Positions are from the middle of a 900 mm robot base: x across, y to the rear.

- Job: cover the electronics in the rear half and bear a person's step. It must slide off rearward with the robot's column standing.
- Column foot: 270 mm wide, ending at y 75.
- Front deck: a separate sheet at the same height, ending at y -0.3.
- Surrounding wall: inner face at 448.1 mm, corners R98.
- Support: M5-threaded posts at (±180, 300) and (±350, 320), with more posts that it only rests on. The top face lies 295 mm above the floor.
- Control box: 3.5 mm screws from below at (±66, 350) and (±66, 400); its cables pass down between them.
- Two switches with 22 mm necks at (±140, 398).
- Side covers: 8 mm pegs at (±247, 30) and (±247, 394); M4 screws at (±253, 100) and (±253, 350).
- Number: 40 a year.

A flat sheet that can be drawn off rearward needs its cut-out for the column open at the front. The notch is 272 mm wide, 1 mm clear of the foot on each side, and runs to y 76.

I use 3 mm 5052-H32. The posts beneath share out a person's weight, so the sheet needs no ribs; its sag under one foot is to be tested. The outline stays 0.5 mm inside the wall.

The laser cuts all openings but the nut holes in one pass: 22.3 mm for the switches, 8.6 mm for the pegs and 116 × 50 mm for the control box's cables. Two openings of 100 × 240 mm lie under the side covers.

Three millimetres is too thin for a good M4 thread. Four 5.4 mm holes are therefore drilled for self-clinching nuts, which let the side covers be screwed on from above.

The part in build123d (millimetres):

```python
"""Rear deck."""

from math import acos, sin, tan
from typing import NamedTuple
from build123d import *

ANKLE_Y = -75
CLEARANCE = {2: 2.4, 3: 3.4, 4: 4.5, 5: 5.5, 6: 6.6, 8: 9, 10: 11, 2.2: 2.6, 2.9: 3.4, 3.5: 4}
COUNTERBORE = {2: 4.4, 3: 6.2, 4: 8.2, 5: 9.8, 6: 11.2, 8: 14.5, 2.2: 4.8, 2.9: 6.2, 3.5: 7.4}
LENGTHS = (4, 5, 6, 8, 10, 12, 16, 20, 25, 30, 35, 40, 45, 50, 55, 60, 65, 70, 75)
TAPPING_LENGTHS = (6.5, 9.5, 13, 16, 19)
UP = (0, 0, 1)
DOWN = (0, 0, -1)
STANDING = (Align.CENTER, Align.CENTER, Align.MIN)


def frame(origin, z, x=None):
    return Plane(origin=origin, x_dir=x, z_dir=z).location


def point(place, p=(0, 0, 0)):
    return (place * Pos(*p)).position


def heading(place, v):
    return point(place, v) - point(place)


def grid(xs, ys, zs):
    return [(x, y, z) for x in xs for y in ys for z in zs]


def both(v):
    return (-v, v)


def outline(corners):
    """A face through corners (x, y); a third value rounds the corner, or chamfers it if it is negative."""
    marks, edges = [], []
    for k, (x, y, *cut) in enumerate(corners):
        at, size = Vector(x, y), cut[0] if cut else 0
        back, on = ((Vector(*c[:2]) - at).normalized() for c in (corners[k - 1], corners[(k + 1) % len(corners)]))
        half = acos(max(-1, min(1, back.dot(on)))) / 2
        run = size / tan(half) if size > 0 else -size
        marks.append((at + back * run, at + on * run, size > 0 and at + (back + on).normalized() * (size / sin(half) - size)))
    for (start, end, crown), (onward, _, _) in zip(marks, marks[1:] + marks[:1]):
        if (end - start).length > 1e-6:
            edges.append(Edge.make_three_point_arc(start, crown, end) if isinstance(crown, Vector) else Edge.make_line(start, end))
        if (onward - end).length > 1e-6:
            edges.append(Edge.make_line(end, onward))
    face = Face(Wire(edges))
    return face if face.normal_at().Z > 0 else -face


def oblong(x0, x1, y0, y1, r=0):
    return outline([(x0, y0, r), (x1, y0, r), (x1, y1, r), (x0, y1, r)])


def holes(points, way, d, depth, mode=Mode.SUBTRACT):
    with Locations(*(frame(p, way) for p in points)):
        Cylinder(d / 2, depth, align=STANDING, mode=mode)


class Bolts(NamedTuple):
    """A pattern of screws: where they enter, their way, the thread, and the thickness that they pass before it."""
    points: list
    way: tuple
    size: float
    thick: float
    sink: float = 0
    head: str = "ISO4762"
    reach: float = 0

    def at(self, depth):
        return [Vector(p) + Vector(self.way) * depth for p in self.points]

    def moved(self, place):
        return self._replace(points=[point(place, p) for p in self.points], way=heading(place, self.way))

    @property
    def engaged(self):
        return self.reach or 2 * self.size

    @property
    def length(self):
        stock = TAPPING_LENGTHS if self.head == "TAPPING" else LENGTHS
        return max(n for n in stock if n <= self.thick - self.sink + self.engaged + 1e-6)


def clear(*patterns):
    """Clearance holes, with their counterbores or countersinks."""
    for b in patterns:
        holes(b.points, b.way, CLEARANCE[b.size], b.thick)
        if b.sink:
            holes(b.points, b.way, COUNTERBORE[b.size], b.sink)
        if b.head == "ISO10642":
            with Locations(*(frame(p, b.way) for p in b.at(-0.5))):
                Cone(1.12 * b.size + 0.5, b.size / 2, 0.62 * b.size + 0.5, align=STANDING, mode=Mode.SUBTRACT)


BASE = 900
BASE_R = 100
DECK_Z = 295
SKIRT_T = 1.9
DECK_T = 3.04
PANEL_T = 1.9
RIB_YS = (-394, -30, 30, 394)
PANEL_X = 234
PEG_X, PEG_D = 247, 8
DECK_HOLE, DECK_HOLE_D = (-35, -270), 8  # in the front half: it cuts nothing from this sheet
CONSOLE_W = 150
CONSOLE_Y = 375
FOOT_PLATE = (270, 300)
POSTS = grid(both(180), both(300), [0]) + grid(both(350), both(320), [0])
DECK_BOLTS = Bolts([(x, y, DECK_Z) for x, y, _ in POSTS], DOWN, 5, DECK_T, head="ISO7380", reach=11)
PANEL_BOLTS = Bolts(grid([PANEL_X + 19], (-350, -100, 100, 350), [DECK_Z + PANEL_T]), DOWN, 4, PANEL_T + DECK_T, reach=5)
CONSOLE_BOLTS = Bolts(grid(both(CONSOLE_W / 2 - 9), [CONSOLE_Y - 25, CONSOLE_Y + 25], [DECK_Z - DECK_T]), UP, 3.5, DECK_T, head="TAPPING", reach=12)
DECK_CONTROLS = {"Isolator": (140, 398), "Column release switch": (-140, 398)}
CONTROL_HOLE = 22.3
CLINCH = (5.4, 7.9, 2)  # M4 self-clinching nut: shank, body, its height
way = 1

with BuildPart() as deck:
    with BuildSketch(Plane.XY.offset(DECK_Z - DECK_T)):
        RectangleRounded(BASE - 2 * SKIRT_T - 1, BASE - 2 * SKIRT_T - 1, BASE_R - SKIRT_T - 0.5)
        with Locations((0, ANKLE_Y)):
            RectangleRounded(FOOT_PLATE[0] + 2, FOOT_PLATE[1] + 2, 7, mode=Mode.SUBTRACT)
        with Locations((0, CONSOLE_Y - 10)):
            RectangleRounded(CONSOLE_W - 34, 50, 10, mode=Mode.SUBTRACT)
        with Locations([(x, y) for x in both(335) for y in both(175)]):  # under the side covers
            RectangleRounded(100, 240, 30, mode=Mode.SUBTRACT)
        add(oblong(*both(BASE), *sorted((way * 0.3, way * BASE))), mode=Mode.INTERSECT)
    extrude(amount=DECK_T)
    clear(DECK_BOLTS, CONSOLE_BOLTS)
    holes(grid(both(PEG_X), RIB_YS, [DECK_Z]), DOWN, PEG_D + 0.6, DECK_T)
    holes([(*DECK_HOLE, DECK_Z)], DOWN, DECK_HOLE_D, DECK_T)
    holes([(*p, DECK_Z) for p in DECK_CONTROLS.values()], DOWN, CONTROL_HOLE, DECK_T)
    for turn in (0, 180):
        holes(PANEL_BOLTS.moved(Rot(Z=turn)).points, DOWN, CLINCH[0], PANEL_BOLTS.thick)

result = deck.part
```
